Upper half of the housing that joins a drone's motor to its arm; 1,800 a year, in rain and spray.

Datum: motor axis and tube axis; x outwards. The motor's 86 mm flange sits 14 mm up, with a 30 mm spigot reaching 3 mm lower and M4 threads at (±18, ±27); its screws come from below. Its plug, 22 × 9 mm, must pass down through the seat near (31, 0). Its bell, 88 mm across, turns from 20.5 mm up, and nothing may touch it.

The 40 mm arm tube ends at x = −51 and has a 3.1 mm hole on top at x = −88. A 9 mm supply lead and a 2.5 mm signal lead run from it into the housing. The lower half meets this one at the tube's axis. It is 93 mm across with a lamp nose out to x = 68, and has M3 threads at x = −107 and −97, y = ±27, and 12 mm posts under the motor screws.

The rotor lifts 145 N at peak and twists with 6 N m.

At 1,800 a year a die pays, and a hollow shell with posts, fins and a tube socket would be slow to mill. I cast it in A380 with 2 mm walls and 2.5° of draft on the housing, then drill, tap and paint it.

Lift bends the tube with 145 × 0.115 = 17 N m at the socket's mouth, and the pod with at most 145 × 0.051 = 7.4 N m, at the tube's end. The socket therefore flares into the housing as a box, from 50 to 76 mm wide, whose roof and sides carry the moment.

The socket's flanges stand 0.3 mm off the split, so four M3 screws squeeze the tube. An M3 screw in a boss on top enters the tube's hole and keeps the motor upright. Seven fins cross the socket.

Posts under the roof stand on the lower half's, so the motor screws press metal on metal. A 30.2 mm hole centres the spigot, and a 12 × 28 mm slot passes the plug.

CAD program (build123d, mm):

```python
"""Pod top."""

import math
from build123d import *

M3, M4, M5 = 3, 4, 5
CLEAR = {M3: 3.4, M4: 4.5, M5: 5.5}
TUBE_D = 40
PEG_SEAT_D = 7
PEG_SEAT_Z = 23
POD_R, POD_WALL, POD_DRAFT, END_DRAFT, POD_TOP = 46.5, 2, 2.5, 1.2, 14
NECK_END, NECK_STOP, NECK_ROOT, NECK_WAY = -115, -50, -46.5, 22
BARREL_D, BEAD_D, BEAD_L = 46, 50, 3.5
THROAT = [(NECK_STOP, 25), (-24, 38)]  # x and half width: the neck flares into the housing
WING_Y, WING_T, WING_GAP = 32, 3.5, 0.3
POD_PAD_H, POD_SCREW_XS, POD_SCREW_Y, POD_PEG_X = 7, (-107, -97), 27, -88
FIN_X, FIN_PITCH, FINS, FIN_ROOT, FIN_TOP, FIN_HALF = -87, 5.5, 7, 2.6, 18, 19
NOSE_R = 68
NOSE_HALF = 26
NOSE_TIP = 5
POSTS = [(x, y) for x in (-18, 18) for y in (-27, 27)]
POST_D = 12
PHASE_AT = (31, 0)
PHASE_WAY = (28, 12)
SPIGOT_D = 30
LOW = (Align.CENTER, Align.CENTER, Align.MIN)
CUT = Mode.SUBTRACT


def tan(a):
    return math.tan(math.radians(a))


def rod(d, start, end):
    """A cylinder between two points."""
    way = Vector(end) - Vector(start)
    return Solid.make_cylinder(d / 2, way.length, Plane(start, z_dir=way))


def turned(*points):
    """A solid of revolution about z through (diameter, z) points."""
    with BuildPart() as part:
        with BuildSketch(Plane.XZ):
            Polygon(*[(d / 2, z) for d, z in points], align=None)
        revolve(axis=Axis.Z)
    return part.part


def drafted(sketch, z0, z1, draft=POD_DRAFT):
    return extrude(Pos(0, 0, z0) * sketch, amount=z1 - z0, taper=draft, mode=Mode.PRIVATE)


def pod_nose(inset, height, tip):
    """The lamp's nose, which falls from height at the body to tip."""
    with BuildSketch(mode=Mode.PRIVATE) as plan:
        Circle(NOSE_R - inset)
        with Locations((20, 0)):
            Rectangle(NOSE_R, 2 * (NOSE_HALF - inset), align=(Align.MIN, Align.CENTER), mode=Mode.INTERSECT)
        fillet(plan.vertices().group_by(Axis.X)[-1], 4.5 - inset)
    with BuildPart(mode=Mode.PRIVATE) as part:
        add(drafted(plan.sketch, 0, height - inset))
        split(bisect_by=Plane((NOSE_R, 0, tip - 1.07 * inset), z_dir=(height - tip, 0, NOSE_R - POD_R + 4)), keep=Keep.BOTTOM)
    return part.part


def pod_barrel(d, x0, x1):
    """Half a barrel along the tube, with drafted ends."""
    with BuildSketch(mode=Mode.PRIVATE) as plan:
        with Locations(((x0 + x1) / 2, 0)):
            Rectangle(x1 - x0, 2 * d)
    return rod(d, (x0 - 1, 0, 0), (x1 + 1, 0, 0)) & drafted(plan.sketch, 0, d, END_DRAFT)


def pod_throat(inset, height):
    """A hollow box from the tube's stop into the housing: its roof and walls carry the motor's moment."""
    (x0, y0), (x1, y1) = THROAT
    with BuildSketch(mode=Mode.PRIVATE) as plan:
        Polygon((x0 + 1.5 * inset, inset - y0), (x1, 1.3 * inset - y1), (x1, y1 - 1.3 * inset), (x0 + 1.5 * inset, y0 - inset), align=None)
        fillet(plan.vertices().group_by(Axis.X)[0], 4 - inset)
    return drafted(plan.sketch, 0, height - inset)


def pod_neck(root=NECK_ROOT):
    """The finned half socket for the tube, with a bead at its mouth and the pads of its four screws."""
    with BuildPart(mode=Mode.PRIVATE) as part:
        add([pod_barrel(BARREL_D, NECK_END, root), pod_barrel(BEAD_D, NECK_END, NECK_END + BEAD_L)])
        with BuildSketch(mode=Mode.PRIVATE) as wing:
            with Locations((NECK_END, 0)):
                RectangleRounded(-NECK_END - 25, 2 * WING_Y, 3, align=(Align.MIN, Align.CENTER))
        add(drafted(wing.sketch, 0, WING_T, END_DRAFT))
        with BuildSketch(mode=Mode.PRIVATE) as pad:
            with Locations((sum(POD_SCREW_XS) / 2, 0)):
                RectangleRounded(21, 2 * WING_Y - 1, 3)
        add(drafted(pad.sketch, 0, POD_PAD_H, 4))
        with BuildSketch(Plane.YZ.offset(FIN_X), mode=Mode.PRIVATE) as side:
            Polygon((0.5 - WING_Y, WING_T - 1), (WING_Y - 0.5, WING_T - 1), (FIN_HALF, FIN_TOP), (-FIN_HALF, FIN_TOP), align=None)
        with BuildSketch(Plane.XZ, mode=Mode.PRIVATE) as section, Locations((FIN_X, WING_T - 1)):
            Trapezoid(FIN_ROOT, FIN_TOP - WING_T + 1, 90 - POD_DRAFT, align=(Align.CENTER, Align.MIN))
        fin = extrude(side.sketch, amount=FIN_ROOT, both=True, mode=Mode.PRIVATE) & extrude(section.sketch, amount=WING_Y, both=True, mode=Mode.PRIVATE)
        add([Pos(k * FIN_PITCH, 0) * fin for k in range(FINS)])
    return part.part


def pod_bore(grow=0):
    """The tube's seat and the way for the leads behind it."""
    return pod_barrel(TUBE_D + 2 * grow, NECK_END - 40, NECK_STOP + grow) + pod_barrel(NECK_WAY - 2 + 2 * grow, NECK_STOP - 5, -36)


def pod_top_body(inset):
    r, h = POD_R - inset, POD_TOP - inset
    return turned((0, 0), (2 * r, 0), (2 * (r - (h - 1) * tan(POD_DRAFT)), h - 1), (2 * (r - h * tan(POD_DRAFT) - 1), h), (0, h)) + [pod_nose(inset, POD_TOP - 1, NOSE_TIP), pod_throat(inset, POD_TOP)]


def cone(d, z0, z1, draft=POD_DRAFT):
    """A cored hole or boss, d at z0 and widening by the draft toward z1."""
    return turned((0, z0), (d, z0), (d + 2 * abs(z1 - z0) * tan(draft), z1), (0, z1))


def roof_holes():
    """Cored through the roof: the motor's screws, its pilot, and the slot that passes its plug."""
    with BuildSketch(mode=Mode.PRIVATE) as slot, Locations(PHASE_AT):
        SlotOverall(*PHASE_WAY, rotation=90)
    return [Pos(at) * cone(CLEAR[M4], POD_TOP, 0) for at in POSTS] + [cone(SPIGOT_D + 0.2, POD_TOP, POD_TOP - POD_WALL, 4), drafted(slot.sketch, POD_TOP - POD_WALL, POD_TOP)]


def wing_gap():
    """The top's wings stand off the split, so that the screws squeeze the tube."""
    return Solid.make_box(-NECK_END, 3 * WING_Y, WING_GAP, Plane((NECK_STOP + NECK_END, -1.5 * WING_Y, 0)))


POD_SCREWS = [(x, s * POD_SCREW_Y) for x in POD_SCREW_XS for s in (-1, 1)]


def pod_top_casting():
    with BuildPart(mode=Mode.PRIVATE) as part:
        add([pod_top_body(0), pod_neck()])
        add(cone(PEG_SEAT_D + 1, PEG_SEAT_Z + 1, 15, 6).moved(Pos(POD_PEG_X, 0)))
        add([pod_top_body(POD_WALL), pod_bore()], mode=CUT)
        with Locations(*POSTS):
            add(cone(POST_D - 3, 0, POD_TOP - 1))
        add([*roof_holes(), wing_gap()], mode=CUT)
    return part.part


with BuildPart() as part:
    add(pod_top_casting())
    with Locations(*POD_SCREWS):
        Cylinder(CLEAR[M3] / 2, POD_PAD_H, align=LOW, mode=CUT)
    with Locations((POD_PEG_X, 0)):
        Cylinder(M3 / 2, PEG_SEAT_Z + 1, align=LOW, mode=CUT)

result = part.part
```
